- Side arm of a camera fork: it carries one end of the tilting head and closes the fork's flank. One design for left and right; 20 a year.
- Datum: tilt axis at the inner face; x rearward, z outward. Cheek and cover together have 12 mm of depth, but for the cover's bosses over trunnion and pinion, and the fork's flange begins at x = 63.5.
- Trunnion 12 mm with an O-ring at z = 1.9, and a bearing 12 x 18 x 4 from z = 3.5.
- Left: gears of 33, 24 and 7.4 mm over the tips at x = 0, 27.5 and 42.2, from z = 7.7. The last one runs between two 5 x 8 x 2 bearings, one below it and one above it in the cover; its motor, 10 x 12 mm, comes from inside.
- Right: a coil of flat cable round the trunnion, fed through a 4.1 mm hole at x = 42.2.
- A stop pin, 3 mm, points inward at x = 16.
- 1 bar; torque up to 1.2 N m.

Gear centres, bearing seats and the seal's bore have to agree, so one milled 6061 plate, 10.5 mm thick, holds them all but the pinion's outer bearing. That leaves 1.5 mm for the cover, which carries that bearing in a boss and is lined up by the same two dowels as the plate. The plate is hard anodised, because the trunnion's O-ring turns in its 12.1 mm bore.

A pocket 3 mm deep follows the gear train: radii of 16.9 and 10.2 mm with their tangents, 0.4 mm clear of the large gear. On the other side the same pocket takes the cable coil, and the motor's hole passes the cable, so one piece does for both.

The trunnion bearing is pressed into its seat from the pocket. A relief 0.3 mm deep keeps the floor off the inner ring. The pinion's bearing has a slightly loose seat for retaining compound. Inside, a recess of 1.2 mm takes the motor's face, with a cord groove round it.

The front is rounded to a radius of 24 mm about the tilt axis and widens to 56 mm at the rear, where four M3 screws and two dowels hold it to the fork.

The part in CadQuery (millimetres):

```python
"""Cheek. Origin on the tilt axis, at the inner face; x points rearward."""

from math import acos, atan2, cos, hypot, sin
import cadquery as cq

PITCH = {1.6: 0.35, 2: 0.4, 2.5: 0.45, 3: 0.5, 4: 0.7, 5: 0.8, 6: 1, 8: 1.25}  # ISO 261
CLEARANCE = {1.6: 1.8, 2: 2.4, 2.5: 2.9, 3: 3.4, 4: 4.5, 5: 5.5, 6: 6.6}  # ISO 273
COUNTERBORE = {1.6: 3.4, 2: 4.4, 2.5: 5.2, 3: 6.4, 4: 7.6, 5: 9.5, 6: 11}
BEARINGS = {"MR85": (5, 8, 2), "6701": (12, 18, 4)}
GROOVES = {2: (2.7, 1.5), 1.5: (2, 1.1), 1: (1.5, 0.75)}  # seal cord: width, depth
SEAT_GRIP = 0.01
PIN_PLAY = 0.03  # of a hole that slips over a dowel
GLUE_PLAY = 0.02  # of a seat that takes retaining compound
RUN_ON = 1.6  # pitches: of a tap past its screw, and of the drill past the tap


def grid(us, vs):
    return [(u, v) for u in us for v in vs]


def seat_of(bearing):
    """Diameter and depth of the bore that takes its outer ring."""
    return BEARINGS[bearing][1] - SEAT_GRIP, BEARINGS[bearing][2]


def glued_seat_of(bearing):
    """The same where retaining compound then holds the outer ring."""
    return BEARINGS[bearing][1] + GLUE_PLAY, BEARINGS[bearing][2]


def pair(size):
    return (-size, size)


BACK_Y = 7.5
BACK_T = 12
TILT_Y = 94
FORK_FLANGE = 11
MOTOR_WINDOW = (11.5, 14.5, 2.25)
MOTOR_BOSS = 4
SMALL_MODULE = 0.5
PINION_TEETH = 12
TILT_IDLER_TEETH = 46
SMALL_TEETH = 64
PINION_SHIFT = 0.35
PINION_SEAT, TILT_SEAT, RELIEF_T = (*glued_seat_of("MR85"), 7), (*seat_of("6701"), 16), 0.3  # bore, depth and relief: the floor touches the outer ring only
MOTOR_WALL = 1.5
CHEEK_T, CHEEK_NOSE, CHEEK_Z, CHEEK_TAPER, CHEEK_COVER_T = 10.5, 24, 28, 45, 1.5
CHEEK_FLOOR = 7.5
CHEEK_MOTOR = 1.2
CHEEK_CASE = (16.9, 10.2)  # its radii round the trunnion and round the pinion
STOP_R = 16
STOP_PIN = (3, 6)
STOP_SEAT = 3.5
TRUNNION_D = 12
BODY_Y = BACK_Y + BACK_T
PINION_R = SMALL_MODULE * (PINION_TEETH / 2 + PINION_SHIFT)
IDLER_REACH = SMALL_MODULE * (TILT_IDLER_TEETH + SMALL_TEETH) / 2
TILT_REACH = IDLER_REACH + PINION_R + SMALL_MODULE * TILT_IDLER_TEETH / 2

# screws: diameter, length, height of the seat, places
CHEEK_SCREWS = (3, 12, CHEEK_T - 3.5, grid((40, 57), pair(23)))
CHEEK_COVER_SCREWS = (2.5, 6, CHEEK_T + CHEEK_COVER_T, [(-21.4, 0)] + grid([13], pair(19.6)) + grid([58], pair(10)))
SMALL_MOTOR_SCREWS = (1.6, 3, CHEEK_MOTOR + MOTOR_WALL, grid([TILT_REACH], pair(4.5)))
CHEEK_PINS = (3, grid([48.5], pair(23)))  # through cheek and cover


def bore(places, z, d, depth):
    """Cylinders from height z; a negative depth runs down."""
    return cq.Workplane("XY", origin=(0, 0, z)).pushPoints(places).circle(d / 2).extrude(depth)


def tap(d, length, z, places):
    """A tapped hole, and the tap drill's run-on below it."""
    run_on = RUN_ON * PITCH[d]
    depth = length + run_on
    return bore(places, z, d, -depth).union(bore(places, z, d - PITCH[d], -(depth + run_on)))


def clear(d, length, z, places, sunk):
    """Clearance holes, with a counterbore that runs so far above the seat."""
    return bore(places, z, CLEARANCE[d], -length).union(bore(places, z, COUNTERBORE[d], sunk))


def bearing_seat(x, d, depth, relief, lead=0.3):
    return (
        cq.Workplane("XZ", origin=(x, 0, CHEEK_FLOOR))
        .polyline([
            (0, 0),
            (d / 2 + lead, 0),
            (d / 2, -lead),
            (d / 2, -depth),
            (relief / 2, -depth),
            (relief / 2, -depth - RELIEF_T),
            (0, -depth - RELIEF_T),
        ])
        .close()
        .revolve(360, (0, 0), (0, 1))
    )


def trunnion_bore(d, lead=0.3):
    return (
        cq.Workplane("XZ")
        .polyline([(0, 0), (d / 2 + lead, 0), (d / 2, lead), (d / 2, CHEEK_T), (0, CHEEK_T)])
        .close()
        .revolve(360, (0, 0), (0, 1))
    )


def pin_hole(x, z, d, depth, way):
    """A reamed blind hole, with room under the reamer."""
    return bore([(x, 0)], z, d, way * depth).union(bore([(x, 0)], z, d - 0.2, way * (depth + 0.6)))


def rounded(w, h, r, depth):
    """A pocket round the motor's axis, up from the inner face."""
    return cq.Workplane("XY", origin=(TILT_REACH, 0, 0)).rect(w, h).extrude(depth).edges("|Z").fillet(r)


def cheek_outline():
    rear = TILT_Y - BODY_Y - FORK_FLANGE - 0.2
    a = atan2(CHEEK_Z, CHEEK_TAPER) + acos(CHEEK_NOSE / hypot(CHEEK_Z, CHEEK_TAPER))
    x, y = CHEEK_NOSE * cos(a), CHEEK_NOSE * sin(a)
    return (
        cq.Workplane("XY")
        .moveTo(x, -y)
        .lineTo(CHEEK_TAPER, -CHEEK_Z)
        .lineTo(rear, -CHEEK_Z)
        .lineTo(rear, CHEEK_Z)
        .lineTo(CHEEK_TAPER, CHEEK_Z)
        .lineTo(x, y)
        .threePointArc((-CHEEK_NOSE, 0), (x, -y))
        .close()
    )


def cheek_case(depth, grow=0):
    """Two circles on x and their tangents, sunk from the outer face."""
    r0, r1 = CHEEK_CASE[0] + grow, CHEEK_CASE[1] + grow
    a = acos((r0 - r1) / TILT_REACH)
    x0, y0 = r0 * cos(a), r0 * sin(a)
    x1, y1 = TILT_REACH + r1 * cos(a), r1 * sin(a)
    return (
        cq.Workplane("XY", origin=(0, 0, CHEEK_T))
        .moveTo(x0, -y0)
        .lineTo(x1, -y1)
        .threePointArc((TILT_REACH + r1, 0), (x1, y1))
        .lineTo(x0, y0)
        .threePointArc((-r0, 0), (x0, -y0))
        .close()
        .extrude(-depth)
    )


def cheek_groove(cord):
    width, depth = GROOVES[cord]
    return cheek_case(depth, 1.6 + width / 2).cut(cheek_case(depth, 1.6 - width / 2))


def motor_groove(cord):
    width, depth = GROOVES[cord]
    w, h, r = MOTOR_WINDOW
    w, h, r = w + 3.5, h + 3.5, r + 1.75
    outer = rounded(w + width, h + width, r + width / 2, depth)
    inner = rounded(w - width, h - width, r - width / 2, depth)
    return outer.cut(inner)


cheek = (
    cheek_outline()
    .extrude(CHEEK_T)
    .cut(cheek_case(CHEEK_T - CHEEK_FLOOR))
    .cut(cheek_groove(1))
    .cut(motor_groove(1))
    .cut(bearing_seat(0, *TILT_SEAT))
    .cut(bearing_seat(TILT_REACH, *PINION_SEAT))
    .cut(trunnion_bore(TRUNNION_D + 0.1))
    .cut(pin_hole(IDLER_REACH, CHEEK_FLOOR, 3, 5.2, -1))
    .cut(pin_hole(STOP_R, 0, STOP_PIN[0], STOP_SEAT, 1))
    .cut(bore(CHEEK_PINS[1], 0, CHEEK_PINS[0] + PIN_PLAY, CHEEK_T))
    .cut(rounded(*MOTOR_WINDOW, CHEEK_MOTOR))
    .cut(bore([(TILT_REACH, 0)], 0, MOTOR_BOSS + 0.1, CHEEK_T))
    .cut(clear(*SMALL_MOTOR_SCREWS, sunk=CHEEK_FLOOR))
    .cut(clear(*CHEEK_SCREWS, sunk=5))
    .cut(tap(*CHEEK_COVER_SCREWS))
)

result = cheek
```
